At each end of a servomotor's 150 mm row of magnets, the rotor needs a ring from which metal can be drilled to balance it, and which stops the magnets from creeping along the shaft. The ring sits on a steel neck of 32.08 mm, 7 mm long, against a core of 47 mm; the magnets on that core reach 54 mm, and the stator's bore is 56 mm. It turns at 3,000 rpm, up to 100 K above room temperature, and must never come loose or draw off the magnets' field. Two go into each of 1,200 motors a year.

A steel ring would short-circuit the magnets' field at their ends, so this one is aluminium, turned from tube and faced to 6 mm.

The bore is 32.00 mm, 0.08 under the neck, and the ring is warmed to go on. At 100 K the aluminium grows about 0.037 mm more than the steel, so roughly half the grip remains. The same fit stretches the bore by 0.25 %, or up to 178 MPa. That is why it is strong 7075-T6 and not a soft grade.

The outside is 53.5 mm. It stands 3.25 mm above the core and so covers nearly the whole end of the magnets, yet stays just inside their outer surface and clear of the stator. The ring weighs about 24 g, with its metal far enough out for small drillings to count.

CAD program (build123d, mm):

```python
"""Balancing ring."""

from math import hypot
from build123d import *

LEAD_IN = 0.5
CORE_D = 47
MAGNET_T = 3.5
ROTOR_NECK_D = 32
BALANCE_W = 6


def flat(points, plane=Plane.XY, radius=0):
    """A polygon on a plane, with rounded corners if a radius is given."""
    with BuildSketch(plane) as sketch:
        with BuildLine():
            Polyline(*points, close=True)
        make_face()
        if radius:
            fillet(sketch.vertices(), radius)
    return sketch.sketch


def half_section(points):
    """(radius, z) points as the sketch of a turned shape."""
    return flat(points, Plane.XZ)


def stepped(start, steps, edge=LEAD_IN, inside=False):
    """(radius, z) along a shaft or bore of (diameter, end) steps, with every proud edge chamfered."""
    way, points = -1 if inside else 1, []
    radii = [d / 2 for d, _ in steps]
    for k, (r, z0, z1) in enumerate(zip(radii, [start] + [z for _, z in steps], [z for _, z in steps])):
        first = edge if k == 0 else min(edge, max(way * (r - radii[k - 1]), 0))
        last = edge if k == len(steps) - 1 else min(edge, max(way * (r - radii[k + 1]), 0))
        points += [(r - way * first, z0), (r, z0 + first)] if first else [(r, z0)]
        points += [(r, z1 - last), (r - way * last, z1)] if last else [(r, z1)]
    return [p for p, q in zip(points, [None] + points) if q is None or hypot(p[0] - q[0], p[1] - q[1]) > 1e-6]


MAGNET_D = CORE_D + 2 * MAGNET_T
BALANCE_OUTSIDE = stepped(0, [(MAGNET_D - 0.5, BALANCE_W)])
BALANCE_INSIDE = stepped(0, [(ROTOR_NECK_D, BALANCE_W)], inside=True)

with BuildPart() as part:
    revolve(half_section(BALANCE_OUTSIDE + BALANCE_INSIDE[::-1]), Axis.Z)

result = part.part
```
